- Drives water out through the filter of a pool robot and gives the thrust for climbing. 30,000 a year.
- Datum: the pump motor's face; distances run rearward along the shaft.
- Shaft: 8 mm with a flat 3.2 mm from its axis, which begins at 12; it ends at 30 and is tapped M4.
- The seal's housing reaches to 11.6.
- Guard floor: hole 16.6 mm, from 17 to 20. Water enters from the side between 21 and 55.
- Flow tube: bore 67.2 mm at 55, narrowing to 66.4 at 92, where fixed vanes begin.
- 2,800 rpm, right-handed about the rearward axis, water thrown rearward. Rated torque 0.30 N m, 0.37 at the current limit.
- Wanted: at least 10 m³/h through the filter.

The shaft ends at 30, but water is still coming in until 55. So the blades sit on a long hub, centred at 68, where they get the whole flow. The hub runs from 14 to 84, clear of the seal and the vanes.

Three blades reach 64 mm across, which leaves about 1.4 mm to the tube. The pitch is 55 mm. I estimate that this takes 0.29 N m at full speed, just within the motor's rating; the tank must confirm it, and the flow. Measured along the shaft, the middle of each blade thins from about 6 mm at the root to 1.9 at the tip.

The torque goes through the flat. Over its 16 mm in the hub the bore's draft opens a gap of 0.17 mm, which the load can't press shut, so the flat bears only near the shaft's end. I reckon with 5 mm of length. At 0.37 N m the loaded half of the flat then sees a mean of about 19 MPa, and its outer corner up to four times that. Glass-filled nylon bears about 100 MPa even when wet, so it carries that and keeps thin blades stiff. Swelling matters little with this tip gap.

The M4 screw sits deep inside the hub and clamps a 3 mm wall against the shaft's end.

CAD program (CadQuery, mm):

```python
"""Propeller."""

import math
import cadquery as cq

WALL = 3
SLIGHT = math.tan(math.radians(0.6))  # draft of the bores
MOTOR_SHAFT = 8
SHAFT_FLAT = 3.2
PUMP_SHAFT_LENGTH = 30
PROPELLER_R = 32
PROPELLER_PITCH = 55
HUB_W = 14
BLADE_W = 68
BLADE_SWEEP = 42


def d_bore(mouth, end):
    """Close on a motor's D shaft at its end, drafted toward its mouth."""
    def section(z):
        r, flat = (v + 0.02 + (end - z) * SLIGHT for v in (MOTOR_SHAFT / 2, SHAFT_FLAT))
        half = math.sqrt(r * r - flat * flat)
        return (
            cq.Workplane("XY", origin=(0, 0, z))
            .moveTo(flat, half)
            .threePointArc((-r, 0), (flat, -half))
            .close()
            .val()
        )
    return cq.Solid.makeLoft([section(mouth), section(end)], True)


def blade(thick):
    """One blade of constant left-hand pitch, between two radial planes: turning right-handed about the shaft, it throws water rearward."""
    def section(a):
        z, edge = BLADE_W - PROPELLER_PITCH * a / 360, 1 - 0.55 * (a / BLADE_SWEEP) ** 2
        c, s = math.cos(math.radians(a)), math.sin(math.radians(a))
        corners = [
            (6, z - 1.9 * thick * edge),
            (PROPELLER_R, z - 0.6 * thick * edge),
            (PROPELLER_R, z + 0.6 * thick * edge),
            (6, z + 1.9 * thick * edge),
        ]
        return cq.Wire.makePolygon([cq.Vector(r * c, r * s, w) for r, w in corners], close=True)
    return cq.Solid.makeLoft([section(BLADE_SWEEP * k / 3) for k in range(-3, 4)])


propeller = (
    cq.Workplane("XZ")
    .polyline([(0, HUB_W), (6.9, HUB_W), (7.5, BLADE_W), (7.3, BLADE_W + 16), (0, BLADE_W + 16)])
    .close()
    .revolve(360, (0, 0, 0), (0, 1, 0))
    .faces(">Z")
    .edges()
    .fillet(1)
)

one_blade = cq.Workplane(obj=blade(1.6))
for k in range(3):
    propeller = propeller.union(one_blade.rotate((0, 0, 0), (0, 0, 1), 120 * k))

bore_w = PUMP_SHAFT_LENGTH + WALL
bore_length = BLADE_W + 17 - bore_w
upper_bore = cq.Solid.makeCone(
    8.6 / 2, 8.6 / 2 + SLIGHT * bore_length, bore_length, cq.Vector(0, 0, bore_w), cq.Vector(0, 0, 1)
)

propeller = (
    propeller
    .cut(cq.Workplane(obj=d_bore(HUB_W - 1, PUMP_SHAFT_LENGTH)))
    .cut(cq.Workplane(obj=upper_bore))
    .cut(cq.Workplane("XY", origin=(0, 0, 20)).circle(4.3 / 2).extrude(30))
)

result = propeller
```
